A folding solar wing hangs on two beams, each hinged at one end. From the seam at that end, the module's rails cross the beam at 273 and 743 mm, and the module's free edge lies at 1,004 mm. The beam butts against a fixed beam 38.1 mm deep. Its hinge works in a 38.1 mm gap, which must also hold two 7.94 mm plates, one on each side of the beam and reaching 85 mm along it, and two washers, nominally 1.6 mm thick and picked from 1.0 to 2.2 mm to fill the gap. A 12.7 mm catch pin crosses beam and plates at 38 mm, at mid-depth. Folded, the wing carries another on rubber feet, whose 15 mm long M6 studs screw into nuts 5 mm high, welded on the beam's back at 21 and 995 mm. Wind and weight put 380 N on a beam, at 508 mm. Forty a year, outdoors.

The hinge gap fixes the width: 38.1 less two plates and two nominal washers leaves 19.02 mm. The fixed beam fixes the depth, as the two must meet face to face. Rectangular S355 tube of 19.05 x 38.1 x 2 mm is a stock size that fits both: thinner washers make up for the 0.03 mm that it is too wide, and for the tolerances of tube and welding.

It is weakest where the hinge plates end, 85 mm out. There 380 N x 0.423 m = 161 N m gives 86 MPa.

The beam is sawn to 1,005 mm, so it reaches the module's free edge and can carry the outer rubber foot there.

A 13 mm hole goes through both sides at 38 mm for the catch pin, which is welded in. It lies at mid-depth, where bending hardly loads the wall. Two 6.6 mm holes, at 21 and 995 mm, pierce only the back wall and give the feet's studs room to pass inside.

CAD program (build123d, mm):

```python
"""Long wing beam."""

from collections import namedtuple
from build123d import *

Section = namedtuple("Section", "w h wall")  # rectangular tube, with corners of 1.5 walls
Round = namedtuple("Round", "d wall")  # round tube; wall 0 is rod
Drilled = namedtuple("Drilled", "at along d depth tapped pitch", defaults=(False, None))
WEST = (-1, 0, 0)
SOUTH = (0, -1, 0)
STANDING = (Align.CENTER, Align.CENTER, Align.MIN)
CLEAR = {3: 3.4, 4: 4.5, 5: 5.5, 6: 6.6, 8: 9, 10: 11, 12: 13.5}
MODULE_W = 992
SEAM = 24
MODULE_PITCH = MODULE_W + SEAM
WING_BEAM = Section(19.05, 38.1, 2)
PACK_BUFFER = (20, 16.8, 10, 15)
PACK_BUFFER_IN = 21
LONG_BEAM_L = MODULE_PITCH - PACK_BUFFER_IN + PACK_BUFFER[0] / 2  # the beam ends flush with the outer foot's rim
PACK_BUFFER_XS = (PACK_BUFFER_IN, MODULE_PITCH - PACK_BUFFER_IN)
WING_PIN_X = 38
WING_PIN_HOLE = 13
WING_BEAM_HOLES = [Drilled((WING_BEAM.w / 2, 0, WING_PIN_X), WEST, WING_PIN_HOLE, WING_BEAM.w)]
LONG_BEAM_HOLES = WING_BEAM_HOLES + [Drilled((0, WING_BEAM.h / 2, x), SOUTH, CLEAR[6], WING_BEAM.wall) for x in PACK_BUFFER_XS]


def profile(section):
    """The section of a tube or rod."""
    with BuildSketch() as sketch:
        if isinstance(section, Round):
            Circle(section.d / 2)
            if section.wall:
                Circle(section.d / 2 - section.wall, mode=Mode.SUBTRACT)
        else:
            RectangleRounded(section.w, section.h, 1.5 * section.wall)
            RectangleRounded(section.w - 2 * section.wall, section.h - 2 * section.wall, 0.5 * section.wall, mode=Mode.SUBTRACT)
    return sketch.sketch


def drill(holes):
    """Cuts the holes into the part that is being built."""
    for hole in holes:
        with Locations(Plane(hole.at, z_dir=hole.along)):
            Cylinder(hole.d / 2, hole.depth, align=STANDING, mode=Mode.SUBTRACT)


section = WING_BEAM
length = LONG_BEAM_L
holes = LONG_BEAM_HOLES

with BuildPart() as length_of_stock:
    extrude(profile(section), amount=length)
    drill(holes)

result = length_of_stock.part
```
